Leads two 1.1 mm wires past a motor's brake disc and holds their connector. Datum: motor axis and front face of the brake's fixed plate; z rearward, y up.

- Plate: 3.8 thick, flat top edge at y 50.5, M3 thread at (17, 46.5).
- Behind it a disc of 45.5 radius turns. From z 8.8 to 14.6 an armature, flat at y 50.1, moves 0.2 mm. The brake's body begins at z 14.8, with a notch for the wires from x 2.5 to 10.5.
- Connector: 5.8 wide, 4.6 along z, 6.5 high; ahead of the plate, centred on x 8, base at y 51.3. Its mate is pushed in from above.
- Room: 56.7 radius behind the plate. Ahead, 60 radius and resin at z −6.6, with a rib 3.7 high up to x 3.4.
- 125 °C; flame class V-0; 12,000 a year.

One small moulding can be trough, foot and connector seat together. Glass-filled PBT of the V0 grade suits the heat and the flame class.

The trough lies on the plate's flat edge at y 50.5. That is 5 mm outside the disc and 0.4 mm above the armature, so neither can touch it. It is about 4.4 wide and 3.2 deep, open upward for laying in both wires, and stops at z 14, 0.8 mm short of the brake's body. At that depth its wall at x 4.6 to 5.8 would end at y 54.9 and leave 1.5 mm under the wall of the room, so a 1.1 mm wire could slip over it toward the disc. That wall therefore stands 1 mm higher, to y 55.9, and the gap is 0.5 mm.

The foot, 1.2 thick, lies on the front of the plate and runs down to one M3 screw. The edge under the trough keeps the part from turning downward about that screw, both as the screw is tightened and as the connector's mate goes in. Against a pull upward, only the screw's grip holds it. In front of the foot, a cradle with a floor and two side walls takes the push when the connector's mate goes in. Its wall passes the resin rib by 0.5 mm. The cradle is open at the top, so the connector is glued in, to stay when its mate is drawn out. The cradle is 6.0 mm wide, because at 5.8 mm, no wider than the connector, it would leave no room for tolerance or glue. Its side walls are 1.1 mm thick, which keeps the outside to 8.2 mm. The trough has half a degree of draft.

CAD program (CadQuery, mm):

```python
"""Lead guide. A trough that keeps the brake's leads off the disc, and holds their connector, which opens upward, ahead of the brake plate. z = 0 is the front of the brake plate."""

import math

import cadquery as cq

DRAFT = 1
CLEAR = {2: 2.4, 3: 3.4, 4: 4.5, 6: 6.6}
LINK_PLUG = (5.8, 4.6, 6.5), (4.2, 3, 4), 5
LINK_X = 8
LINK_Y = 51.3
LEAD_FLAT = 50.5
GUIDE_WALL, GUIDE_WAY, GUIDE_L, GUIDE_TOP, GUIDE_SCREW = 1.2, (4.4, 3.2), 14, 56, (17, 46.5)
GUIDE_RISE = 1  # one wall of the trough stands higher, so that no wire slips over it toward the disc
LINK_PLAY = 0.2  # in the cradle's width, for tolerance and glue

(way, depth), (width, _, _) = GUIDE_WAY, LINK_PLUG[0]
floor, ledge = LEAD_FLAT + GUIDE_WALL, LINK_Y - GUIDE_WALL
up = (True, False, False)

# the trough's block, with its higher wall
half, top = way / 2 + GUIDE_WALL, LEAD_FLAT + GUIDE_WALL + depth
trough = (
    cq.Workplane("XY")
    .polyline([
        (LINK_X - half, LEAD_FLAT),
        (LINK_X + half, LEAD_FLAT),
        (LINK_X + half, top),
        (LINK_X, top),  # the trough's cut leaves only the wall of it
        (LINK_X, top + GUIDE_RISE),
        (LINK_X - half, top + GUIDE_RISE),
    ])
    .close()
    .extrude(GUIDE_L, taper=DRAFT / 2)
)

# the plate, with an arm to the screw
plate = cq.Workplane("XY", origin=(LINK_X, ledge - 1, -GUIDE_WALL)).box(
    width + 2 * GUIDE_WALL, GUIDE_TOP - ledge + 1, GUIDE_WALL, centered=up
)
arm_x, arm_y = (LINK_X + 1 + GUIDE_SCREW[0]) / 2, GUIDE_SCREW[1] + 0.75
dx, dy = GUIDE_SCREW[0] - arm_x, GUIDE_SCREW[1] - arm_y
arm = (
    cq.Workplane("XY")
    .moveTo(arm_x, arm_y)
    .slot2D(2 * math.hypot(dx, dy) + 7.5, 7.5, math.degrees(math.atan2(dy, dx)))
    .moveTo(*GUIDE_SCREW)
    .circle(CLEAR[3] / 2)
    .extrude(-GUIDE_WALL)
)

# the way of the leads
channel = (
    cq.Workplane("XY", origin=(0, 0, GUIDE_L))
    .moveTo(LINK_X, floor - 0.1 + depth)
    .rect(way + 0.2, 2 * depth)
    .extrude(-GUIDE_L - GUIDE_WALL, taper=DRAFT / 2)
)

# the connector's cradle
cradle = (
    cq.Workplane("XY", origin=(LINK_X, ledge, -GUIDE_WALL - 3))
    .box(width + 2 * GUIDE_WALL, GUIDE_TOP - ledge, 3, centered=up)
    .cut(
        cq.Workplane("XY", origin=(LINK_X, LINK_Y, -GUIDE_WALL - 3))
        .box(width + LINK_PLAY, 2 * depth, 3, centered=up)
    )
)

result = trough.union(plate).union(arm).cut(channel).union(cradle)
```
